- One of two sprung levers that press a burette against fixed posts. Squeezing it opens the grip.
- Datum: pivot axis; z forwards, x along the burette, y towards the stand rod.
- Turns on a 10.93 mm steel bush, between the frame at z 5.95 and the other lever's hub at z −4.45.
- Shares a torsion spring round the pivot: bore 17.3 mm (16.7 wound), outside 21.1, front at z 3.15. Its leg pushes towards +y at (10, 9.6, 2.2) with up to 52 N.
- Carries a rubber sleeve, bored 5.2 mm and 14 deep, at (48.3, −27), foot at z 6.5.
- At rest it stops on a 12.2 mm round seat at (52.5, −15.5). After 33° clockwise it stops on a frame wall from (0, −11.3) to (25, −14.9), back edge at z 4.35.
- Fingers press at (52.5, −52) with up to 60 N.
- 30,000 a year; splashes and ethanol wipes.

The lever needs a peg, a hub and a stop at several heights, which suits die casting in aluminium A380. Nothing is undercut, so the die has no slides.

The blade is 3.5 mm thick, to pass under the frame's edge at z 4.35, and about 8.5 mm wide at its narrowest. A 60 N squeeze acts 38 mm from there and gives about 60 MPa. The tab thickens to 6.5 mm for the fingers.

The hub roofs the spring with 2.3 mm of metal. A 15.9 mm arbor hangs from it inside the coil, whose bore stays larger even when wound. That makes the hub 10.1 mm long. The bore is reamed to 11 mm for 0.07 mm of play, and a square corner beside the coil takes the spring's leg.

A 12.3 mm seat under the peg is the closed stop. A flat lug, 5 × 3 mm, is the open one.

The part in CadQuery (millimetres):

```python
"""Right lever."""

import cadquery as cq
from math import asin, atan2, cos, degrees, hypot, radians, sin, sqrt, tan

DRAFT, CORE_DRAFT, ROOT_R = 2, 4, 0.8  # castings: outside faces, inside faces, inside corners
FIXED_X = 52.5
ARM_R = 5.8
NOTCH_Y = 1.6
RIM_H = 6.5
WALL = 2.5
PEG_D, PEG_H = 6, 13
PIVOT_Y, PLAY = 15.5, 0.15  # play at each of the three thrust faces, which stay bare
THRUST_H = 3.1
BORE_D = 11
BORE_MOUTH = 11.8
BLADE_T, TAB_H, PARTING_Z, LEVER_EDGE_R, LEVER_CORNER_R = 3.5, 6.5, 1.5, 1, 1.4
POST = (48.3, -27)
SEAT_D = 12.3  # rests against the fixed post's seat when the jaw is shut
SEAT_POCKET_D, SEAT_POCKET_H = 7, 3.5
CORNER, SCALLOP_END = (23.3, -27.1), (42.8, -43.5)
TAB = [(43, -47.3), (55, -58.8), (57.2, -56.5), (48, -47.8)]
BACK_EDGE = [(49, -21.7), (25.8, -18.3)]
RAMP_Y = (-33.5, -36.5)
CUP_D = 26.8
CUP_H = 12.6
HEEL = [(26.5, 0.5), (13, CUP_D / 2), (4, CUP_D / 2)]
ROOF_D, ROOF_T, ROOF_WING = 20.8, 2.3, [(15.2, -4.3), (12.4, 12.2), (5, 12.2)]  # the right lever's hub, over the spring
ARBOR_D, ARBOR_Z = 15.9, -4.3  # each hub carries half of the spring's arbor, and they meet at this height
ROOM_D, ROOM_DRAFT = 22, 2.5  # round the coil
HAUNCH_Y, HAUNCH_Z = 7, 2.5  # where the top coil has fallen away, the roof comes down into the blade
LUG_ARM, LUG_L, LUG_T = 19.5, 5, 3  # the open stop
SWING = 33  # opens the jaws to 23 mm
WIRE_D = 1.9
COIL_R = 9.6
COIL_Z = 2.2
LEG_L = 10
ROOF_TOP = BLADE_T + ROOF_T
LEVER_Z = -THRUST_H - PLAY - ROOF_TOP
EDGE_SLOPE = degrees(atan2(NOTCH_Y, FIXED_X) + asin(ARM_R / hypot(NOTCH_Y, FIXED_X)))
RIM_REACH = (PIVOT_Y - NOTCH_Y) * cos(radians(EDGE_SLOPE)) - WALL - (RIM_H + LEVER_Z + BLADE_T) * tan(radians(CORE_DRAFT))
LUG_ANGLE = SWING - EDGE_SLOPE


def polar(r, angle, centre=(0, 0)):
    return centre[0] + r * cos(radians(angle)), centre[1] + r * sin(radians(angle))


def slab(outline, height, draft=DRAFT, edge=0):
    """An outline raised from z = 0 with draft, its far edge rounded; a negative height points down."""
    part = cq.Workplane().placeSketch(outline).extrude(abs(height), taper=draft)
    if edge:
        part = part.faces(">Z").edges().fillet(edge)
    return part if height > 0 else part.mirror("XY")


def pin(d, height, draft=DRAFT, edge=0.5):
    return slab(cq.Sketch().circle(d / 2), height, draft, edge)


def circles(body, d, z):
    """The round edges of diameter d at height z."""
    rounds = body.edges("%CIRCLE")
    return rounds.filter(lambda edge: abs(2 * edge.radius() - d) < 0.01 and abs(edge.Center().z - z) < 0.01)


def level(body, z, near, far):
    """The edges at height z whose middles lie between near and far from the z axis."""
    flat = body.edges().filter(lambda edge: all(abs(edge.positionAt(spot).z - z) < 0.01 for spot in (0, 0.5, 1)))
    return flat.filter(lambda edge: near < hypot(edge.positionAt(0.5).x, edge.positionAt(0.5).y) < far)


def lever_arm():
    """Blade, finger tab, post and stop lug of the right lever; the left one mirrors them."""
    profile = (
        cq.Workplane()
        .moveTo(*TAB[0])
        .lineTo(*SCALLOP_END)
        .tangentArcPoint(CORNER, relative=False)
        .polyline(
            [(0, 0), *HEEL[::-1], *BACK_EDGE[::-1], (TAB[-1][0], POST[1]), *TAB[:0:-1]],
            includeCurrent=True,
        )
        .close()
    )
    scallop_end = cq.selectors.NearestToPointSelector((*SCALLOP_END, 0))
    outline = (
        cq.Sketch()
        .face(profile.val())
        .vertices(cq.selectors.InverseSelector(scallop_end))
        .fillet(LEVER_CORNER_R)
    )
    arm = slab(outline, TAB_H - PARTING_Z).translate((0, 0, PARTING_Z))

    # the blade lies lower than the tab
    step = (
        cq.Sketch()
        .polygon([
            (TAB[1][1], TAB_H), (RAMP_Y[1], TAB_H), (RAMP_Y[0], BLADE_T), (CUP_D, BLADE_T),
            (CUP_D, 2 * TAB_H), (TAB[1][1], 2 * TAB_H), (TAB[1][1], TAB_H),
        ])
        .vertices(cq.selectors.BoxSelector((RAMP_Y[1] - 1, 0, -1), (RAMP_Y[0] + 1, TAB_H + 1, 1)))
        .fillet(2)
    )
    arm = arm.cut(cq.Workplane("YZ").placeSketch(step).extrude(2 * POST[0]))

    # round the rim of the top, but not the edges between its faces
    top = arm.faces().filter(lambda face: face.normalAt().z > 0.5)
    edges = [edge for face in top.vals() for edge in face.Edges()]
    rim = [edge for edge in edges if sum(edge.isSame(other) for other in edges) == 1]
    arm = arm.newObject(rim).fillet(LEVER_EDGE_R)

    arm = arm.union(slab(outline, -PARTING_Z, edge=LEVER_EDGE_R).translate((0, 0, PARTING_Z)))
    for h in (TAB_H - PARTING_Z, -PARTING_Z):
        arm = arm.union(pin(SEAT_D, h, edge=LEVER_EDGE_R).translate((*POST, PARTING_Z)))
    arm = arm.cut(pin(SEAT_POCKET_D, SEAT_POCKET_H, 6, 1).translate((*POST, 0)))
    arm = arm.union(pin(PEG_D, PEG_H, edge=1).translate((*POST, TAB_H)))
    arm = circles(arm, PEG_D, TAB_H).fillet(ROOT_R)

    # lies flat on the plate's rim when the jaw is open
    lug = (
        slab(cq.Sketch().rect(LUG_L, LUG_T).vertices().fillet(0.6), ROOF_T, CORE_DRAFT, 0.3)
        .translate((LUG_ARM, LUG_T / 2 - RIM_REACH, BLADE_T))
        .rotate((0, 0, 0), (0, 0, 1), LUG_ANGLE)
    )
    return arm.union(lug)


def spring_room(leg_depth):
    """The mouth of the room for the coil, with a square corner whose far wall takes the leg."""
    flare = leg_depth * tan(radians(ROOM_DRAFT))
    r = ROOM_D / 2 + flare  # the corner's side wall runs off the round at a tangent
    wall_y = COIL_R + WIRE_D / 2 + flare
    profile = (
        cq.Workplane()
        .moveTo(r, 0)
        .lineTo(r, wall_y - 1.5)
        .tangentArcPoint((r - 1.5, wall_y), relative=False)
        .lineTo(sqrt(r**2 - wall_y**2), wall_y)
        .threePointArc((-r, 0), (r, 0))
        .close()
    )
    return cq.Sketch().face(profile.val())


def lead_in(z):
    """The cast chamfer at the back of a lever's bore, by which it goes onto the bush."""
    return pin(BORE_MOUTH, 1, 45, 0).translate((0, 0, z))


def right_room():
    """The spring's room under the right lever's roof."""
    haunch = slab(cq.Sketch().rect(CUP_D, CUP_D), HAUNCH_Z - BLADE_T - 1, CORE_DRAFT)
    return slab(spring_room(COIL_Z), BLADE_T, ROOM_DRAFT).cut(
        haunch.translate((CUP_D / 2, HAUNCH_Y - CUP_D / 2, BLADE_T + 1))
    )


def right_casting():
    """The right lever without its bore."""
    roof = (
        cq.Sketch()
        .circle(ROOF_D / 2)
        .polygon([(0, 0), polar(ROOF_D / 2 - 0.3, LUG_ANGLE - 90), *ROOF_WING, (0, 0)])
        .clean()
        .vertices()
        .fillet(LEVER_CORNER_R)
    )
    lever = (
        lever_arm()
        .union(slab(roof, ROOF_TOP - HAUNCH_Z, edge=0.5).translate((0, 0, HAUNCH_Z)))
        .cut(right_room())
        .union(pin(ARBOR_D, ARBOR_Z - BLADE_T, edge=0.3).translate((0, 0, BLADE_T)))
    )
    lever = circles(lever, ARBOR_D, BLADE_T).fillet(ROOT_R)
    haunch_edges = (
        level(lever, HAUNCH_Z, ARBOR_D / 2 - 0.1, ARBOR_D / 2 + 0.1).vals()
        + level(lever, HAUNCH_Z, ROOM_D / 2 - 0.1, ROOM_D / 2 + 1).vals()
    )
    lever = lever.newObject(haunch_edges).fillet(0.6)
    return lever.cut(lead_in(ARBOR_Z))


casting = right_casting()
top = ROOF_TOP

result = (
    casting
    .copyWorkplane(cq.Workplane("XY", origin=(0, 0, top)))
    .cskHole(BORE_D, BORE_MOUTH, 90, depth=CUP_H)
)
```
